- Keeps dust and oily wipes out from under a robot arm's side cover. Two covers in each arm: 1,000 a year.
- Datum: the centre of the cover's upper round end, with y up.
- The cover's outline is two half circles of 52.5 mm radius, 146 mm apart, joined by straight sides. Its rim is 2.5 mm wide, with bosses of 5.9 mm radius round the screws, level with the rim.
- The casting's flat land is 5 mm wide inside that outline, and widens to bosses of 5 mm radius round the screws. On one side of the arm a motor plate's pocket narrows it to 4 mm near (±40, −174).
- Screws at (0, 47), (±47, −21), (±47, −124) and (0, −193). At each one the cover stands on the casting with a foot of 3.25 mm radius, drawn out by 1.2 mm toward the rim.
- With the feet seated, 1 mm remains between cover and casting.
- The cover comes off for service and goes back on by hand.

The gap is fixed at 1 mm by the cover's feet, so the gasket only has to be thicker than that and soft. Closed-cell nitrile foam of 1.5 mm is squeezed by a third. It fills small unevenness in the moulded rim without bending the cover, and closed cells don't soak up oil.

The strip is 6 mm wide. It covers the 5 mm land and reaches 1 mm past it. Where the pocket leaves only 4 mm of land, the cover's 2.5 mm rim still presses the strip on solid metal.

At the screws the line of the seal matters. If it ran outside them, the screw holes would open into the arm. I lead it round the inner side of each foot, so dust that gets in along a screw stays outside the seal. Notches of 3.45 mm radius clear the feet by 0.2 mm. The strip narrows to 3.2 mm there, and about 1.5 mm of that rests on the boss, so these are its weakest places.

A steel-rule die cuts the whole ring in one stroke.

Nothing in the ring's shape holds it while the cover is off, and on the arm's upright side plain foam would slip out of place. So I order the foam with adhesive on one face, and the ring is stuck to the cover, where the feet show its place. The cover's 2.5 mm rim and its bosses hold it; the rest of the sticky face looks into the cover's hollow. The other face is dry, so the ring comes away from the casting with the cover.

The part in FreeCAD (millimetres):

```python
"""Upper arm gasket."""

import math

import FreeCAD as App
import Part
from FreeCAD import Vector

LAND = 6
GASKET = 1.5                            # closed-cell foam, squeezed until the cover's feet seat
CLEAR = {3: 3.4, 4: 4.5, 5: 5.5, 6: 6.6, 8: 9, 10: 11}
FORK_TOP = 6
LOBE = -140
UPPER_COVER = (52.5, 52.5, FORK_TOP - LOBE)             # top radius, bottom radius, centres
UPPER_COVER_SCREWS = [(0, 47, 90), (-47, -21, 180), (47, -21, 0), (-47, -124, 180), (47, -124, 0), (0, -193, 270)]  # x, y, way out


def plate(curves):
    wire = Part.Wire([curve.toShape() for curve in curves])
    return Part.Face(wire).extrude(Vector(0, 0, GASKET))


def tabs(points, radius, length=20):
    """Bosses that run from (x, y, angle) out to the wall."""
    slot = plate([
        Part.Arc(Vector(length, -radius, 0), Vector(length + radius, 0, 0), Vector(length, radius, 0)),
        Part.LineSegment(Vector(length, radius, 0), Vector(0, radius, 0)),
        Part.Arc(Vector(0, radius, 0), Vector(-radius, 0, 0), Vector(0, -radius, 0)),
        Part.LineSegment(Vector(0, -radius, 0), Vector(length, -radius, 0)),
    ])
    return [
        slot.transformed(App.Placement(Vector(x, y, 0), App.Rotation(Vector(0, 0, 1), angle)).toMatrix())
        for x, y, angle in points
    ]


def teardrop(size, inset=0.0):
    """Two circles, the second below the first, and their tangents."""
    top, bottom, centres = size[0] - inset, size[1] - inset, size[2]
    sin = (top - bottom) / centres
    cos = math.sqrt(1 - sin * sin)
    a, b = Vector(top * cos, -top * sin, 0), Vector(bottom * cos, -centres - bottom * sin, 0)
    a_left, b_left = Vector(-a.x, a.y, 0), Vector(-b.x, b.y, 0)
    return plate([
        Part.Arc(a, Vector(0, top, 0), a_left),
        Part.LineSegment(a_left, b_left),
        Part.Arc(b_left, Vector(0, -centres - bottom, 0), b),
        Part.LineSegment(b, a),
    ])


def window(outline, screws, boss):
    """The opening under a cover: inside its land, between its screw bosses."""
    return outline.cut(tabs(screws, boss))


thread = 4
round_foot = CLEAR[thread] / 2 + 1.2

# the top face has the adhesive, and sticks to the cover
gasket = teardrop(UPPER_COVER)
gasket = gasket.cut(window(teardrop(UPPER_COVER, LAND), UPPER_COVER_SCREWS, round_foot + 3.2))
gasket = gasket.cut(tabs(UPPER_COVER_SCREWS, round_foot))

result = gasket
Part.show(result)
```
